Wanted: the load bed of a small trailer that a test rover tows. The datum is the middle of the axle, x forward, y across.

- Supports below: screws at x -22, y -80, 0 and 80, and at x 225, y ±14. The rear support is a beam from x -29 to -15, 180 mm across. All screws, the side walls' too, are 2.9 mm.
- Two side walls, 290 mm long, stand along the edges. Their screws are 160 mm apart and 18 mm in from the edge.
- The hitch is at x = 400 and turns 60 degrees each way. The rover's rear tyres begin 8 mm ahead of it and reach 210 mm to each side; the bed must clear them in plan.
- Width at most 500 mm.
- Load: 1.5 kg anywhere, with knocks of 3 g.
- A robot arm sets down round stones, 40 to 50 mm across, ahead of x = 100. They must not roll at a 25 degree tilt. Other loads are strapped down.
- As light as practical. Four a year.

Light and flat points to plywood. In 6 mm it weighs about 0.6 kg; 3 mm aluminium would weigh twice that. At the tail, 1.5 kg at 3 g acts 193 mm behind the rear supports and makes 8.5 N m. Taken only by the 160 mm between the outer supports, less slots and holes, that is about 10 MPa, which plywood carries.

The bed is 480 mm long and 420 wide at x = 95. From there it narrows to a 70 mm nose, because a square front would swing over the rear tyres at a 60 degree turn. Behind, the edges taper by 9 degrees.

Three 32 mm holes in the front part are nests for the stones. A 50 mm stone sits in one up to asin(16 / 25) = 40 degrees. Eleven slots farther back take lashing straps. The rear support covers 14 mm of the two at x -16, y ±68; 18 mm stays open ahead of it, so straps there must be narrower than that. It also covers 2 mm of the 26 mm slot at x -40, y 0, which leaves 24 mm for a strap.

A laser cuts outline, nests and slots in one go. The 3.4 mm screw holes are drilled, since they are narrower than the wood is thick.

CAD program (CadQuery, mm):

```python
"""Trailer bed: x and y from the middle of the axle, z up from the bed's underside, which lies 110 above the axle."""

from math import radians, tan
import cadquery as cq

PLYWOOD = 6
CLEAR3 = 3.4
BED_HALF = 210
BED_TAPER = 9
BED_TAIL = -215
BED_CORNER = 95
BED_NOSE = 265
NOSE_POST_X = 225
BED_SCREWS = [(-22, y) for y in (-80, 0, 80)]
NOSE_SCREWS = [(NOSE_POST_X, y) for y in (-14, 14)]
SIDE_BLOCK_L, SIDE_BLOCK_FEET, SLOT_X = 290, (-80, 80), -83
NESTS, NEST_D = [(200, -38), (200, 38), (138, 0)], 32
BOTH = (-1, 1)


def mirrored(half):
    """Corners of an outline that is symmetric about v = 0."""
    return half + [(u, -v) for u, v in reversed(half) if v]


SIDE_BLOCK_IN = 18  # its screws, from the bed's edge
BED_SLOTS = [(x, y, 38, 6) for x in (-67, 0, 67) for y in (-68, 68)] + [(0, y, 6, 32) for y in (-40, 0, 40)] + [(x, 0, 26, 6) for x in (-43, 43)]


def bed_edge(side):
    """The middle of a side block, y inward."""
    corner = cq.Location((BED_CORNER, side * BED_HALF, 0), (0, 0, 1), side * BED_TAPER)
    return corner * cq.Location((-SIDE_BLOCK_L / 2 - 6, 0, 0), (0, 0, 1), 90 + 90 * side)


BED_HOLES = BED_SCREWS + NOSE_SCREWS + [(bed_edge(s) * cq.Location((x, SIDE_BLOCK_IN, 0))).toTuple()[0][:2] for x in SIDE_BLOCK_FEET for s in BOTH]

bed = (
    cq.Workplane("XY")
    .polyline(mirrored([(BED_TAIL, BED_HALF - (BED_CORNER - BED_TAIL) * tan(radians(BED_TAPER))), (BED_CORNER, BED_HALF), (BED_NOSE, 35)]))
    .close()
    .extrude(PLYWOOD)
    .edges("|Z and (not >X)")
    .fillet(6)
    .edges("|Z and >X")
    .fillet(10)
    .faces(">Z")
    .workplane(origin=(0, 0, PLYWOOD))
    .pushPoints(BED_HOLES)
    .hole(CLEAR3)
    .pushPoints(NESTS)
    .hole(NEST_D)
)
for x, y, length, width in BED_SLOTS:  # for lashing straps
    bed = bed.pushPoints([(SLOT_X + x, y)]).rect(length, width).cutThruAll()

result = bed
```
